- Function: cushion a robot's elbow at each end of its travel. A steel pin, fixed in the upper arm, runs into it.
- It lies in an arc groove about the elbow axis: mid-radius 59 mm, 19 mm wide, 15 mm deep, with round ends.
- The pin is 10 mm thick and runs at radius 63 mm. It must be free until 31° before the centre of the groove's round end.
- The groove's open side is covered by the fork's face, 2 mm away.
- Energy: 39 J in a runaway, stopped within about 15 mm.
- The two groove ends are mirror images; one shape should serve both.
- Greasy dust, oil mist. 600 a year.

A solid elastomer keeps its volume, so a buffer that fills the groove could hardly be squeezed. This one is only 13 mm wide, against the groove's 19. It lies along the outer wall, from radius 55.4 to 68.4 mm. That covers the pin's whole width, from 58 to 68 mm, and leaves about 6 mm inside for the material to swell into.

It fills the groove's depth of 15 mm and reaches from its flat face through 31° into the round end. That is about 8 cm³. The runaway puts in 39 / 8 = 4.9 J/cm³, and TPU of 55 Shore D takes about 6 at 40% squeeze. The mean force is 39 J / 15 mm = 2.6 kN, or 13 MPa on the face.

Both flat sides are alike, so the second buffer is the same piece turned over. The outline is milled from 15 mm sheet, with 0.1 mm of play to the groove's wall. It is glued into the groove, as nothing else would keep it at the outer wall and out of the pin's free path.

The part in OpenSCAD (millimetres):

```openscad
// Stop buffer.

$fn = 360;

GROOVE_R = 59;
GROOVE = 19;
GROOVE_H = 15;
BUFFER_W = 13;
BUFFER_ARC = 31;  // a buffer reaches over that angle to the centre of the groove's round end

function polar(radius, angle, centre = [0, 0]) =
    centre + radius * [cos(angle), sin(angle)];

// It lies along the groove's outer wall, about the elbow axis, from its face on y = 0
// to the groove's round end. The second is turned over.
module buffer() {
    half = GROOVE / 2 - 0.1;
    end = polar(GROOVE_R, BUFFER_ARC);

    linear_extrude(GROOVE_H)
        difference() {
            polygon(concat(
                [[0, 0]],
                // outer wall
                [for (i = [0 : 31]) polar(GROOVE_R + half, BUFFER_ARC * i / 31)],
                // round end
                [for (i = [1 : 90]) polar(half, BUFFER_ARC + 2 * i, end)]
            ));
            circle(GROOVE_R + half - BUFFER_W);
        }
}

buffer();
```
